- Carries one deck hinge of a folding bed above the post that supports it.
- Datum: the hinge axis, where it leaves the outer face of the deck's 25 mm rail.
- The hinge screw has an 8 mm shoulder, 31.5 mm long under its head. It passes this part, a 1.6 mm washer and the rail, and needs a little end play.
- The post is a 25 mm square steel tube. Its inboard face is 6.5 mm outboard of the rail, its top 21.5 mm below the axis, and its centre line 2.3 mm nearer the bed's end.
- A flat steel rail, 25 mm high, butts on this part's edge 12.5 mm from the axis toward the bed's middle. Its top is 14.5 mm above the axis.
- Load: 1,000 N down at the hinge. The deck turns 92.5°.
- 80,000 a year.

The screw's shoulder leaves 31.5 − 25 − 1.6 = 4.9 mm for this part and the play. A 4 mm plate gives 0.9 mm of play and also fills the space between washer and post.

It is S235, stamped flat in one stroke, tumbled, welded and powder coated with the frame. At the pin, 1,000 N over 8 x 4 mm is 31 MPa. If the screw also passes on the rail's 17 mm offset, the plate bends at 1,000 x 17 / 67 ≈ 254 MPa, past yield, so that joint needs a test.

The plate is 25 mm wide, so its edge lands where the flat rail butts. It reaches 14.5 mm above the axis to finish level with that rail's top. Downward it runs 51.5 mm, which laps the post by 30 mm for two long side welds, well away from the hole.

The hole is 8.5 mm, so the shoulder still turns after coating. The corners have 2 mm radii.

CAD program (CadQuery, mm):

```python
"""Hinge ear. The origin is on the hinge axis at the plate's inboard face, 2.5 mm outboard of the datum; +X is up and +Z outboard."""

import cadquery as cq

TUBE = 25
PIVOT_HOLE = 8.5
DECK_TOP = 300
POST_TOP = 266
EAR_TOP = 302
EAR_T = 4
EAR_LAP = 30
HALF = TUBE / 2
HINGE_Z = DECK_TOP - HALF
EAR_L = EAR_TOP - POST_TOP + EAR_LAP

ear = (
    cq.Workplane("XY")
    .center(EAR_TOP - HINGE_Z - EAR_L / 2, 0)
    .rect(EAR_L, TUBE)
    .extrude(EAR_T)
    .edges("|Z")
    .fillet(EAR_T / 2)
    .faces(">Z")
    .workplane(origin=(0, 0, 0))
    .hole(PIVOT_HOLE)
)

result = ear
```
